The operator's side of an outdoor rebar bender is closed by a removable panel, 600 a year, that carries the run button, the emergency stop and, spot-welded to its back, an electrical box. From the middle of the frame's lower edge, seen from outside, the frame is 780 mm wide and the table's underside 605 mm up; M8 threads are at 365 mm to either side, 159 and 446 mm up, and at 235 mm to either side, 33 and 581 mm up. The buttons, standard 22 mm devices with 40 mm heads that are pushed and struck by hand, sit 255 and 304 mm to the right at 512 mm, the 320 × 280 mm box is centred 180 mm to the right at 230 mm with two M4 screws for its device rail 65 mm either side of its middle, and the wheels turn 8 mm in front of the frame, up to 15 mm above its lower edge.

Legs and rails back this panel along all four edges, so it needs no folds of its own. It is a flat 1.2 mm sheet of DC01, laser cut, and powder coated once the box is welded on, and it passes behind the wheels with 6.8 mm to spare.

At 766 × 598 mm it ends 7 mm inside the frame's sides and 2 mm under the table, which leaves room to fit it. Its eight bolt holes are 10 mm for M8. The 1 mm of play all round takes up the errors of threads on a welded frame.

The buttons have 22.5 mm holes. At 49 mm apart, the 40 mm heads keep 9 mm between them. The nearest panel bolts are 72 and 90 mm from the buttons, so a blow on the stop is held close by. The coat is red like the stop's head, and alone it would leave the stop without the yellow ground that makes it quick to find. So a yellow disc of 60 mm, bought with a hole for 22 mm devices, is clamped under the stop's collar. It reaches 10 mm beyond the head all round, and ends 4 mm short of the run button's 30 mm collar.

Two 4.5 mm holes let the device rail's M4 screws go through panel and box together, so the rail does not hang on the box's thin back alone.

The model, in CadQuery:

```python
"""Front panel. Heights named Z are over the floor, and the frame's lower edge lies at 105; the solid starts at the panel's own lower edge, at 110."""

import cadquery as cq

CLEAR = {4: 4.5, 6: 6.6, 8: 9, 10: 11, 12: 13.5}  # ISO 273
FRAME_X = 390
PANEL_T = 1.2
PANEL_X = 383
PANEL_BOTTOM = 110
PANEL_TOP = 708
PANEL_HOLE_D = 10
LEG_SCREW_INSET, LEG_SCREW_Z = 25, (264, 551)  # as far from either end of a leg
RAIL_SCREW_X, RAIL_SCREW_Z = 235, (138, 686)
BUTTON_X = (255, 304)  # stop, and run; a yellow disc of 60 goes under the stop's collar
BUTTON_Z = 617
BUTTON_HOLE = 22.5
BOX_X = 180
BOX_Z = 335
DIN_SCREW = 65
SIDES = (-1, 1)
PANEL_SCREWS = [(s * x, z) for x, heights in ((FRAME_X - LEG_SCREW_INSET, LEG_SCREW_Z), (RAIL_SCREW_X, RAIL_SCREW_Z)) for s in SIDES for z in heights]


def flat_panel(half_width, screws):
    """A flat panel, from the middle of its lower edge."""
    height = PANEL_TOP - PANEL_BOTTOM
    return (
        cq.Workplane("XY")
        .box(2 * half_width, height, PANEL_T, centered=(True, False, False))
        .edges("|Z")
        .fillet(2)
        .faces(">Z")
        .workplane(origin=(0, 0, PANEL_T))
        .pushPoints([(x, z - PANEL_BOTTOM) for x, z in screws])
        .hole(PANEL_HOLE_D)
    )


panel = (
    flat_panel(PANEL_X, PANEL_SCREWS)
    .faces(">Z")
    .workplane(origin=(0, 0, PANEL_T))
    .pushPoints([(x, BUTTON_Z - PANEL_BOTTOM) for x in BUTTON_X])
    .hole(BUTTON_HOLE)
    .faces(">Z")
    .workplane(origin=(0, 0, PANEL_T))
    .pushPoints([(BOX_X + s * DIN_SCREW, BOX_Z - PANEL_BOTTOM) for s in SIDES])
    .hole(CLEAR[4])
)

result = panel
```
